The end wheels of a rubber track are pushed outward by M10 screws that lie alongside a steel beam. Each screw needs something fixed to push against.

Requirements:
- Beam side: 4 mm steel, with a slot of 5.25 × 14.25 mm, long side upright, centred at the screw's height.
- Screw: its axis is parallel to the beam and 16 mm off the beam's outer face. It passes through the part and has an M10 nut, 16 mm across flats, on each face.
- A spanner must turn both nuts: a ring spanner the one away from the wheel, and an open-ended one, held square to the beam, the one on the wheel's side. That nut is shut in between the part and the eye that holds the screw to the wheel's axle.
- Thrust along the screw: 1.0 kN, when the track pulls its hardest.
- The part may stand out 31 mm from the beam at most, where the track's edge begins.
- Mud and wet grass.
- 4000 a year.

The thrust acts 16 mm from the beam, so this is a short bracket in bending. Its root is 28 mm high and 5 mm thick: 1000 × 16 / (28 × 5² / 6) = 137 MPa, below the 235 MPa yield of S235.

A flat laser-cut piece does the job, welded on and powder-coated with the beam. A 4 × 14 mm tab enters the slot and ends flush with the beam's inner face, so the lug stands in the right place without a jig and nothing projects toward the wheel. The 11 mm hole gives the M10 screw some play. The plate ends 13 mm beyond the screw, 29 mm from the beam, and its outer corners are rounded to 8 mm.

CAD program (FreeCAD, mm):

```python
"""Tension lug."""

import FreeCAD as App
import Part
from FreeCAD import Vector

PLATE_T = 4
LUG_T = 5
CLEAR = {3: 3.4, 4: 4.5, 5: 5.5, 6: 6.6, 8: 9, 10: 11}
EYE_W = 12
EYE_SPACER_L = 10
LUG_TAB = 14
EYE_OFF = EYE_SPACER_L + EYE_W / 2  # from the beam's outer face to the screw's axis; leaves room for a spanner between nut and beam

lug = Part.makeBox(EYE_OFF + 13, 28, LUG_T, Vector(0, -14, 0))
corners = [e for e in lug.Edges
           if e.CenterOfMass.x > EYE_OFF + 12.9 and abs(e.CenterOfMass.y) > 13.9]
lug = lug.makeFillet(8, corners)
lug = lug.fuse(Part.makeBox(PLATE_T, LUG_TAB, LUG_T, Vector(-PLATE_T, -LUG_TAB / 2, 0)))
lug = lug.cut(Part.makeCylinder(CLEAR[10] / 2, LUG_T + 2, Vector(EYE_OFF, 0, -1)))

result = lug.removeSplitter()
Part.show(result)
```
